A drone stands at the rear on its arms. This part closes the left rear arm from below and is also its foot. Distances run along the arm's line from the elbow at its root; heights are from the joint with the upper half.

- Upper half: a nylon channel, 1.1 mm wall, about 7.8 mm high near the root. Half width at the joint is 7.4 mm at 26, 6.4 at 70, 5.8 at 100 and 8.6 at 118. Locating ribs at 55 and 95 reach 1.2 mm down inside.
- A root cover, also 1.1 mm thick, ends at 15 and must be joined firmly.
- The motor's centre is at 126; its cup is about 25 mm across.
- The ground lies 13.8 mm below the joint there.
- A lamp lens, 5.4 x 11 mm with 2.2 mm corners, faces outward at 138, centred 6.3 down.
- Hard landing: 53 N up on the foot at 134.
- Outdoors; 25,000 a year.

With the foot at 134 mm, a landing bends the arm at 26 mm with 53 × 108 = 5.7 N m. The upper channel alone would see about 190 MPa there, too much for glass-filled nylon. Closed to a tube 15.6 mm deep it sees about 28 MPa. The underside is therefore structure: the same nylon, 1.1 mm thick, welded along the seam.

The joint to the root cover would be the weak point if the two only butted. A tongue about 1 mm thick runs 4 mm into the cover, with 0.03 mm of gap, and is welded there, so the tube carries on towards the hinge. The web that joins the two starts flush with the underside's edge, which leans from 15.15 mm at the joint to 15.3 at the bottom. A web that started at 15.8 would leave a slit 0.03 mm wide and about 0.6 mm deep between that edge and the tongue, which no mould can form.

Under the motor the tray swells into a round bowl 6.6 mm deep. From it a hollow stub goes down to the ground line and ends in a pad of 5.8 x 11.6 mm. The lamp's window is in the stub's outer wall and faces along the arm, so the mould has one slide for it.

CAD program (FreeCAD, mm):

```python
"""Rear underside left."""

import math
import FreeCAD as App
import Part
from FreeCAD import Vector


def tan(degrees):
    return math.tan(math.radians(degrees))


def polar(r, degrees):
    return r * math.cos(math.radians(degrees)), r * math.sin(math.radians(degrees))


DRAFT = 0.8
DIAGONAL, CANT, BELL_TOP = 380.1, 8, 15
MOTOR_AXIS = Vector(0, *polar(1, 90 - CANT))
FRONT_SEAT = Vector(-108, 159.2, 48.8)
REAR_SEAT = Vector(138.5, math.sqrt(DIAGONAL**2 - (138.5 - FRONT_SEAT.x) ** 2) - FRONT_SEAT.y - 2 * BELL_TOP * MOTOR_AXIS.y, 34.2)
ARM_WALL = 1.1
SWIVEL_TURN, ELBOW = 20, 12
SWIVEL = Vector(47, 33.2, 43)
SWIVEL_AXIS = Vector(*polar(1, 90 + SWIVEL_TURN), 0)


def around(corners):
    """Each corner as its point, the ways to its two neighbours and its radius."""
    points = [Vector(u, v, 0) for u, v, r in corners]
    return [(p, (points[k - 1] - p).normalize(), (points[(k + 1) % len(points)] - p).normalize(), corners[k][2])
            for k, p in enumerate(points)]


def inset(corners, by):
    """The outline with each side moved inward; by has one size for each side."""
    hand = math.copysign(1, sum(a[0] * b[1] - a[1] * b[0] for a, b in zip(corners, [*corners[1:], corners[0]])))
    moved = []
    for k, (p, back, on, r) in enumerate(around(corners)):
        sine, cosine = hand * on.cross(back).z, on.dot(back)
        shift = (on * by[k - 1] + back * by[k]) * (1 / sine)
        less = (by[k - 1] + by[k]) / 2 * sine / (1 - cosine)
        moved.append((p.x + shift.x, p.y + shift.y, max(r - less, 0.2) if r else 0))
    return moved


def outline(corners, x):
    """A closed wire across the arm at x, through corners (y, z, radius). Corners are blends that begin that far from the corner."""
    bends, turns = [], around(corners)
    room = [min(1, 0.9 * (a[0] - b[0]).Length / (a[3] + b[3] or 1e-9)) for a, b in zip(turns, [*turns[1:], turns[0]])]
    for k, (p, back, on, r) in enumerate(turns):
        setback = r * min(room[k - 1], room[k])
        bends.append([Vector(x, q.x, q.y) for q in (p + back * setback, p, p + on * setback)])
    edges = []
    for bend, following in zip(bends, [*bends[1:], bends[0]]):
        if (bend[0] - bend[2]).Length > 1e-6:
            curve = Part.BezierCurve()
            curve.setPoles(bend)
            edges.append(curve.toShape())
        if (bend[2] - following[0]).Length > 1e-6:
            edges.append(Part.makeLine(bend[2], following[0]))
    return Part.Wire(edges)


def rounded_rect(x0, x1, y0, y1, r, z):
    """A closed wire with round corners, level at z."""
    c = r * (1 - math.sqrt(0.5))
    arcs = [
        (Vector(x0, y0 + r, z), Vector(x0 + c, y0 + c, z), Vector(x0 + r, y0, z)),
        (Vector(x1 - r, y0, z), Vector(x1 - c, y0 + c, z), Vector(x1, y0 + r, z)),
        (Vector(x1, y1 - r, z), Vector(x1 - c, y1 - c, z), Vector(x1 - r, y1, z)),
        (Vector(x0 + r, y1, z), Vector(x0 + c, y1 - c, z), Vector(x0, y1 - r, z)),
    ]
    edges = []
    for arc, following in zip(arcs, [*arcs[1:], arcs[0]]):
        edges.append(Part.Arc(*arc).toShape())
        edges.append(Part.makeLine(arc[2], following[0]))
    return Part.Wire(edges)


def row_at(rows, x):
    """The sizes at x, on curves through the rows that never overshoot them."""
    rates = [[(v - u) / (b[0] - a[0]) for u, v in zip(a, b)] for a, b in zip(rows, rows[1:])]
    slopes = [rates[0], *([2 * p * q / (p + q) if p * q > 0 else 0 for p, q in zip(a, b)] for a, b in zip(rates, rates[1:])), rates[-1]]
    k = max(0, min(sum(row[0] <= x for row in rows) - 1, len(rows) - 2))
    step = rows[k + 1][0] - rows[k][0]
    t = (x - rows[k][0]) / step
    return [(1 + 2 * t) * (1 - t) ** 2 * a + t * (1 - t) ** 2 * step * p + t * t * (3 - 2 * t) * b + t * t * (t - 1) * step * q
            for a, b, p, q in zip(rows[k], rows[k + 1], slopes[k], slopes[k + 1])][1:]


REAR_BEAM = [(0, 8.6, 8.6, 8.6), (12, 8.2, 8.4, 8.4), (26, 7.4, 7.8, 7.8), (70, 6.4, 6.4, 6.4), (100, 5.8, 5.2, 5.4), (110, 6.8, 4.8, 5.6),
             (118, 8.6, 4.4, 5.8)]
ROOT_SEAM = 15
ROOT_LAP = 4
LAMP_HALF = 2.7
LAMP_LONG = 5.5

ELBOW_AT = SWIVEL + SWIVEL_AXIS * ELBOW
REAR_LINE = REAR_SEAT - Vector(0.6, 0.2, 5.6) - ELBOW_AT
REAR_RIM = Vector(REAR_LINE.Length, 0, 0)
REAR_LAMP = REAR_RIM + Vector(12.2, 0, -6.3)


def section(half, high, deep):
    """The lower half of the arm, run on 3 past its seam."""
    side = [(half + 0.2, 3, 0), (half - 0.25, -deep * 0.55, 0.2 * deep), (half * 0.62, -deep, 0.26 * half)]
    return side + [(-u, v, r) for u, v, r in side[::-1]]


def beam(wall=0, steps=16):
    """A smooth loft along the lower half of the arm; with wall, the room inside it."""
    rows = REAR_BEAM
    start, end = rows[0][0], rows[-1][0]
    fine = [start + (end - start) * k / 120 for k in range(121)]
    sizes, run = [row_at(rows, x) for x in fine], [0]
    for a, b in zip(sizes, sizes[1:]):
        run.append(run[-1] + math.hypot(fine[1] - fine[0], max(abs(v - u) for u, v in zip(a, b))))
    wires = []
    for n in range(steps + 1):
        k = min(sum(s <= run[-1] * n / steps for s in run) - 1, 119)
        x = fine[k] + (fine[1] - fine[0]) * (run[-1] * n / steps - run[k]) / (run[k + 1] - run[k])
        corners = section(*row_at(rows, x))
        if wall:
            near = [around(section(*row_at(rows, min(max(x + dx, start), end)))) for dx in (-1, 1)]
            moves = [(b[0] - a[0]).cross(a[2]).z / (min(x + 1, end) - max(x - 1, start)) for a, b in zip(*near)]
            corners = inset(corners, [wall * min(math.hypot(1, (u + v) / 2), 1.6) for u, v in zip(moves, [*moves[1:], moves[0]])])
        wires.append(outline(corners, x))
    return Part.makeLoft(wires, True, False, False, 8)


def lamp_window():
    start, end = -3.6, 5
    grow = (end - start) * tan(DRAFT)
    window = Part.makeLoft([
        rounded_rect(-LAMP_LONG, LAMP_LONG, -LAMP_HALF, LAMP_HALF, 2.2, start),
        rounded_rect(-LAMP_LONG - grow, LAMP_LONG + grow, -LAMP_HALF - grow, LAMP_HALF + grow, 2.2 + grow, end),
    ], True, True)
    # x of the sketch along y, y along z, depth along x
    window.Placement = App.Placement(REAR_LAMP, App.Rotation(Vector(1, 1, 1), 120))
    return window


def stub(wall):
    """The bottom of a rear motor's seat, and the stub that the aircraft stands on."""
    bowl = Part.makeCone(12.2 - wall, 12.6 - wall, 8.6 - wall, Vector(0, 0, wall - 6.6))
    bowl = bowl.makeFillet(4.5 - wall, [e for e in bowl.Edges if e.BoundBox.ZMax < 0])
    levels = [
        (1, (0.5, 12.4, -8.2, 8.2, 3.6), wall),
        (-12, (4, 11.6, -7.6, 6, 2.6), wall),
        (wall - 13.8, (5, 10.8, -6.8, 4.8, 2.2), wall * 0.8),
    ]
    foot = Part.makeLoft([rounded_rect(x0 + by, x1 - by, y0 + by, y1 - by, r - by, z)
                          for z, (x0, x1, y0, y1, r), by in levels], True, True)
    return [bowl.translated(REAR_RIM), foot.translated(REAR_RIM)]


def rear_arm_body(wall=0):
    return beam(wall).multiFuse(stub(wall))


def rear_half():
    half = rear_arm_body().cut(rear_arm_body(ARM_WALL))
    return half.common(Part.makeBox(300, 200, 100, Vector(-50, -100, -100)))


def rear_belly_zone():
    corners = [(200, 20), (ROOT_SEAM - 0.3, 20), (ROOT_SEAM + 0.6, -20), (200, -20), (200, 20)]
    side = Part.makePolygon([Vector(x, -80, z) for x, z in corners])
    return Part.Face(side).extrude(Vector(0, 160, 0))


def root_lap(start, end, wall):
    """For the underside's tongue, which is welded into the root cover: the arm is a closed tube up to the knuckle"""
    return beam(wall).common(Part.makeBox(end - start, 24, 12, Vector(start, -12, -12)))


def make_rear_belly_right():
    """The underside of the right rear arm with its stub, welded on along the seam."""
    cover = rear_half()
    # the tongue's web is trimmed with the wall, so that no slit is left between wall and tongue
    cover = cover.fuse(root_lap(ROOT_SEAM, ROOT_SEAM + 3, 0.6).cut(beam(2 * ARM_WALL - 0.2)))
    cover = cover.common(rear_belly_zone())
    cover = cover.fuse(root_lap(ROOT_SEAM - ROOT_LAP, ROOT_SEAM + 2, ARM_WALL + 0.03).cut(beam(2 * ARM_WALL)))
    return cover.cut(lamp_window()).removeSplitter()


piece = make_rear_belly_right()

result = piece.mirror(Vector(0, 0, 0), Vector(0, 1, 0))
Part.show(result)
```
